- Closes the end of a conveyor roller's tube and holds its bearing. The roller turns; its shaft stands still.
- Tube: stainless precision tube, 50 mm outside, 1.5 mm wall, sawn square.
- Bearing: 6001-2RS, 12 x 28 x 8 mm, sealed. Its outer ring turns with the roller and must not creep.
- Load: up to 850 N radially, at 75 rpm.
- Room: the next fixed part stands 5 mm beyond the tube's end.
- Cleanroom, wiped down; no loose coating allowed.
- Quantity: 20 in each vehicle, 400 a year.

At 400 a year, a part that is round throughout belongs on a lathe. I turn it from 304 bar, which needs only passivating and has no coating to shed.

A 14 mm spigot goes into the tube. Over its knurl it measures 47.08 mm, against the tube's 47 mm bore, so it presses in and grips without welding or screws. A 1.5 mm taper starts it straight. A rim of the tube's own 50 mm diameter and 2 mm thickness stops it and covers the sawn edge. That leaves 3 mm to the next part.

The bearing seat is bored to 28 M7 and is 8 mm deep, so the bearing ends flush with the cap. The tight fit suits an outer ring that turns under load. Most of the bearing lies inside the spigot, so the load passes almost straight into the tube. Behind it the bore narrows to 24 mm, a 2 mm shoulder that touches only the outer ring.

CAD program (CadQuery, mm):

```python
"""Roller cap."""

import cadquery as cq

ROLLER_D = 50
ROLLER_WALL = 1.5
SMALL_BEARING_W = 8
SMALL_SEAT = 27.99
SPIGOT_D, SPIGOT_L, RIM_T, CAP_BORE = ROLLER_D - 2 * ROLLER_WALL + 0.08, 14, 2, 24  # knurled and pressed into the tube


def turned(*steps):
    """Half section of a round piece about z, from (diameter, z) corners."""
    return cq.Workplane("XZ").polyline([(d / 2, z) for d, z in steps]).close()


SPIGOT = [(SPIGOT_D - 2, -SPIGOT_L), (SPIGOT_D, 1.5 - SPIGOT_L), (SPIGOT_D, 0), (ROLLER_D, 0), (ROLLER_D, RIM_T)]


def bearing_seat(mouth):
    """Bore of a roller end, from its outer face inward."""
    return [(SMALL_SEAT + 1, mouth), (SMALL_SEAT, mouth - 0.5), (SMALL_SEAT, mouth - SMALL_BEARING_W), (CAP_BORE, mouth - SMALL_BEARING_W), (CAP_BORE, -SPIGOT_L)]


result = turned(*SPIGOT, *bearing_seat(RIM_T)).revolve(360, (0, 0, 0), (0, 1, 0))
```
